Each of a boat's two propellers needs a shaft from its motor coupling, through a stern tube, to the water. That makes 20 a year.

Datum: the tube's aft end, z aft along the axis.

- Tube: 150 mm long, 6.06 mm polymer bushes at both ends. A lip seal, 5.7 mm free, sits at z = -147.
- Thrust washers, 6.2 mm bore, from z = 1 to 2.5 and from -151.5 to -150.
- Drive dog, 4 mm bore, from 2.5 to 9.5, M3 set screw at 6.
- Propeller, 4 mm bore, from 9.5 to 27.5, then an M4 locking nut 5 mm high, tightened to 1 N m. This clamping must not load the bushes.
- Collar, 6 mm bore, from -158.8 to -151.8, M3 set screw at -155.3.
- Coupling, 6 mm bore, grips 9 mm; its aft face is at -161, set screw at -165.5.
- 0.27 N m at most, 4,100 rpm, both ways; fresh water.
- The shaft goes in from inboard, past the seal.

Bushes and seal want a smooth, round, rustproof surface, so I start from ground 6 mm bar in 316 and leave the journal as it comes. The shaft is 204 mm long.

At z = 2.5 it steps down to a 4 mm stub with 9 mm of M4 thread at its end. The nut clamps propeller and dog against this shoulder, so its pull stays within the stub.

The stub enters the seal first. The journal behind it begins at 5.5 mm, under the free lip, and opens at 15 degrees to full size, so the lip isn't cut.

Set screws need flats, 0.5 mm deep. One flat serves collar and coupling. It runs out in a 30 degree ramp at about -151.4, short of the seal. A short flat on the stub serves the dog. There, taken as 3.5 mm round, 0.27 N m gives 32 MPa.

The stub is turned on a centre, because it is slender. In a plain 90 degree cone, a 60 degree lathe centre would bear only on its tip. So the centre hole has 60 degrees, is 1.6 mm wide at its mouth, and runs on in a 0.8 mm pilot, which clears the tip. The flats are milled, and their edges are broken.

CAD program (build123d, mm):

```python
"""Shaft. Ground bar, h8. It goes in and out from inboard, stub first, so that only its lead-in and journal meet the seal's lip, from behind.
The nut clamps propeller and dog against its shoulder, so that none of its pull reaches the bearings"""

from math import radians, tan
from build123d import *

TUBE_L = 150
BUSH_FLANGE = 1
JOURNAL = 6
STUB = 4
FLAT_DEPTH = 0.5
WASHER_T = 1.5
END_FLOAT = 0.3
COLLAR_L = 7
DOG_L = 7
COUPLING_L = 50
COUPLING_GRIP = 9
PROP_HUB_L = 18
SHOULDER_AT = BUSH_FLANGE + WASHER_T
PROP_AT = SHOULDER_AT + DOG_L
NUT_AT = PROP_AT + PROP_HUB_L
SHAFT_END = NUT_AT + 6.5
SHAFT_EDGE = 0.5
SHAFT_CENTRE, SHAFT_PILOT, SHAFT_PILOT_L = 1.6, 0.8, 1.1  # the pilot clears the lathe centre's tip
SHAFT_CENTRE_L = (SHAFT_CENTRE - SHAFT_PILOT) / 2 / tan(radians(60 / 2))  # a 60 degree cone
PILOT_END = SHAFT_END - SHAFT_CENTRE_L - SHAFT_PILOT_L
COLLAR_AT = -TUBE_L - WASHER_T - END_FLOAT - COLLAR_L
COUPLING_AT = COLLAR_AT - 2.2 - COUPLING_L
SHAFT_START = COUPLING_AT + COUPLING_L - COUPLING_GRIP
SEAL_LEAD_IN, SEAL_LEAD_ANGLE, FLAT_RAMP = 5.5, 15, 30  # the lead-in starts under the free lip's 5.7
SEAL_LEAD_L = (JOURNAL - SEAL_LEAD_IN) / 2 / tan(radians(SEAL_LEAD_ANGLE))
SHAFT_FLATS = [(SHAFT_START, COLLAR_AT + COLLAR_L - 0.5, JOURNAL), (SHOULDER_AT + 1, PROP_AT - 0.5, STUB)]  # from, to, diameter
CUT = Mode.SUBTRACT


def turned(*outline):
    """Revolves an outline of (radius, z) about z."""
    with BuildSketch(mode=Mode.PRIVATE) as section:
        Polygon(*outline, align=None)
    revolve(Plane.XZ * section.sketch, Axis.Z)


r, stub, flat_end = JOURNAL / 2, STUB / 2, SHAFT_FLATS[0][1]
with BuildPart() as shaft:
    turned((0, SHAFT_START), (r - SHAFT_EDGE, SHAFT_START), (r, SHAFT_START + SHAFT_EDGE), (r, SHOULDER_AT - SEAL_LEAD_L), (SEAL_LEAD_IN / 2, SHOULDER_AT), (stub, SHOULDER_AT),
           (stub, SHAFT_END - SHAFT_EDGE), (stub - SHAFT_EDGE, SHAFT_END), (SHAFT_CENTRE / 2, SHAFT_END), (SHAFT_PILOT / 2, SHAFT_END - SHAFT_CENTRE_L),
           (SHAFT_PILOT / 2, PILOT_END), (0, PILOT_END - 0.3 * SHAFT_PILOT))
    for start, end, d in SHAFT_FLATS:
        with Locations((d / 2 - FLAT_DEPTH, 0, start)):
            Box(1, JOURNAL, end - start, align=(Align.MIN, Align.CENTER, Align.MIN), mode=CUT)
    with BuildSketch(Plane.XZ):  # the long flat runs out in a ramp, in case the shaft is ever drawn aft
        Polygon((r - FLAT_DEPTH, flat_end), (r + FLAT_DEPTH, flat_end), (r + FLAT_DEPTH, flat_end + 2 * FLAT_DEPTH / tan(radians(FLAT_RAMP))), align=None)
    extrude(amount=r, both=True, mode=CUT)

result = shaft.part
```
